A drive carrier is pushed into its socket, locked and later pulled out by one hand-worked part on its front. Datum: the axis of its 2 mm hinge pin; y forward, z up.

- The pin runs between cheeks 11.6 mm apart, whose fronts are at y 3.2. Below the pin they end at z −3.1, with the front corner rounded to a 3.1 mm radius. The carrier is 16 mm wide; its face is at y 5.3.
- The server's floor sheet, z −5.6 to −4.6, has a 12 mm wide window. Its front edge, at y −7.5, is what to push against; the sheet itself ends at y −4.9. The plug goes 4.4 mm into its socket and needs up to 45 N.
- A sprung button, y 3.3 to 5.3, has its lower edge at z 57.4 and lifts 1.6 mm. Its body behind starts at z 59.
- A spring on the pin, 3.4 mm across and 3 mm long, throws the part open by 90°.
- A perforated shield stands at y −15.7; cooling air must reach it.

Needed: 24,000 a year, flame-retardant.

Hook, hinge, grip and catch fit into one moulding, and 24,000 a year pays for the mould. I use flame-retardant polycarbonate, as the catch and heel need toughness.

The heel reaches down behind the window's front edge, about 5 mm below the pin. The fingers work some 54 mm above it, so while the heel bears on the edge, 45 N at the plug takes about 4 N by hand. It bears only from about 1.7 mm to 0.5 mm short of home, as the shut heel stands 0.5 mm behind the edge. Over the rest of the plug's 4.4 mm the hand pushes straight, with up to 45 N, so the carrier must be pushed home before the lever is shut. Once locked it can slip back by 0.5 mm, which leaves 3.9 mm of the plug engaged. Where the heel joins its arm, 8 mm wide and 2.6 mm deep, the stress is about 14 MPa.

At the top a tongue rises 1.2 mm behind the button's edge. The button's 1.6 mm lift frees it. A sloped tip lets it snap in.

The face is 2 mm thick, 15.6 mm wide at the foot and 11.1 mm above. Fourteen openings of 3.4 × 4.8 mm let air through, and a 1.2 mm rib behind keeps it stiff. The hub is cut back on one side for the spring. The mould parts on the middle plane, with 0.5° draft each way and a slide for the openings.

The model, in CadQuery:

```python
"""Lever. The origin lies in the carrier's face, 5.3 in front of the hinge pin's axis and 9.6 below it."""

import math

import cadquery as cq

X = cq.Vector(1, 0, 0)
CARRIER_HALF = 8
CHEEK = 2
DRAFT = 0.5
HINGE_PIN = 2
PIVOT = (-5.3, 9.6)
HEEL = -13.3


def drafted(points, length, angle=DRAFT):
    """A prism along x on a counterclockwise (y, z) outline at x = 0, its sides leaning in by the angle."""
    inset = length * math.tan(math.radians(angle))
    foot = [cq.Vector(0, y, z) for y, z in points]
    top = []
    for a, b, c in zip(foot[-1:] + foot[:-1], foot, foot[1:] + foot[:1]):
        m, n = X.cross((b - a).normalized()), X.cross((c - b).normalized())
        top.append(b + X * length + (m + n) * (inset / (1 + m.dot(n))))
    sides = [[foot[i - 1], foot[i], top[i], top[i - 1]] for i in range(len(foot))]
    faces = [cq.Face.makeFromWires(cq.Wire.makePolygon(ring, close=True)) for ring in [foot, top, *sides]]
    return cq.Workplane(obj=cq.Solid.makeSolid(cq.Shell.makeShell(faces)))


LEVER_HALF, HUB_HALF, LEVER_TOP = CARRIER_HALF - 0.2, CARRIER_HALF - CHEEK - 0.45, 66.8
LEVER_COIL_X = 2.95
LATTICE = [(x, 19 + 6 * k) for x in (-2.3, 2.3) for k in range(7)]

# face, waisted over the shield
waist = (
    cq.Workplane("XZ")
    .polyline([(LEVER_HALF, 17), (LEVER_HALF + 1, 17), (LEVER_HALF + 1, LEVER_TOP + 1), (HUB_HALF, LEVER_TOP + 1), (HUB_HALF, 21)])
    .close()
    .extrude(2)
)
face = drafted([(0, 5.4), (0, LEVER_TOP), (-2, LEVER_TOP), (-2, 5.4)], LEVER_HALF).cut(waist)

# hub, tongue and rib run on into their neighbours, so that the draft opens no gaps
hub = drafted(
    [(-1, 6.9), (-1, 12.6), (-6.8, 12.6), (-10.5, 8.8), (HEEL - 2.6, 7.4), (HEEL - 2.6, 3.2), (HEEL, 3.2), (HEEL, 5.5), (-8, 6.2)],
    HUB_HALF,
)  # hub and heel
tongue = drafted(
    [(-1, 61 - 1 / 1.1), (-1, 63), (-2.2, 65.4), (-2.2, 68.2), (-2.8, 68.2), (-4.2, 66.8), (-4.2, 63)],
    HUB_HALF,
)  # tongue, with its lead-in
rib = drafted(
    [(-1, 8), (-1, 62), (-3, 63 + 1.2 / 1.1), (-7.5, 60), (-12, 16), (-10.5 + 1 / 6, 8)],
    0.6,
)

half = face.union(hub).union(tongue).union(rib)
lever = half.union(half.mirror("YZ"))

# room for the spring
spring_room = drafted([(HEEL - 4, 0), (-2, 0), (-2, 14), (HEEL - 4, 14)], CARRIER_HALF, -DRAFT).translate(
    (LEVER_COIL_X - 0.5, 0, 0)
)
pin_hole = cq.Workplane("YZ").center(*PIVOT).circle((HINGE_PIN + 0.2) / 2).extrude(CARRIER_HALF, both=True)
lattice = cq.Workplane("XZ").pushPoints(LATTICE).rect(3.4, 4.8).extrude(2.2)

result = lever.cut(spring_room).cut(pin_hole).cut(lattice)
```
